A 14 mm round cable passes through a plastic bulkhead into the dry wiring chamber of a charging plug. Close that passage against rain and splashes, from −25 to +40 °C.

Take the chamber side of the bulkhead as datum. The wall is 2.4 mm thick and has an 18 mm hole, concentric with the cable. The seal is pushed in from the chamber side and must then stay put while the cable is drawn through it during assembly. On the chamber side there is room for 22 mm across and 5 mm of length. On the other side a cable clamp starts 6.5 mm behind the datum. The clamp takes all pull, so the seal carries none. We build 20,000 plugs a year, with one seal in each.

One grommet can seal on both the cable and the hole if it is squeezed between them. It is silicone, which stays soft in the cold, moulded in one piece.

The bore is 13.4, so it grips the 14 jacket, and the waist is 18.8 in the 18 hole. The wall is 2.7 thick with 2 of room: a squeeze of 26%.

A flange 21.6 across and 2.5 thick stops it on the chamber side. Behind the wall a barb of 19.8 holds it against the cable's drag. The barb tapers to 16.2, so it can be pushed through the hole, and is low enough to strip out of the mould. It ends 5.2 behind the datum, clear of the clamp.

The part in FreeCAD (millimetres):

```python
"""Cable seal."""

import FreeCAD as App
import Part
from FreeCAD import Vector

CABLE_D = 14
BULKHEAD_T = 2.4
SEAL_BORE = 18


def turned(profile):
    """A body of revolution about z from (radius, z) corners."""
    points = [Vector(r, 0, z) for r, z in profile]
    face = Part.Face(Part.makePolygon(points + points[:1]))
    return face.revolve(Vector(0, 0, 0), Vector(0, 0, 1), 360)


inner, waist = CABLE_D / 2 - 0.3, SEAL_BORE / 2 + 0.4
seal = turned([(inner, 2.5), (waist + 1, 2.5), (waist + 1.4, 2), (waist + 1.4, 0), (waist, 0), (waist, -BULKHEAD_T - 0.1), (waist + 0.5, -BULKHEAD_T - 0.1),
               (waist + 0.5, -BULKHEAD_T - 0.7), (inner + 1.4, -BULKHEAD_T - 2.8), (inner, -BULKHEAD_T - 2.8)])

result = seal
Part.show(result)
```
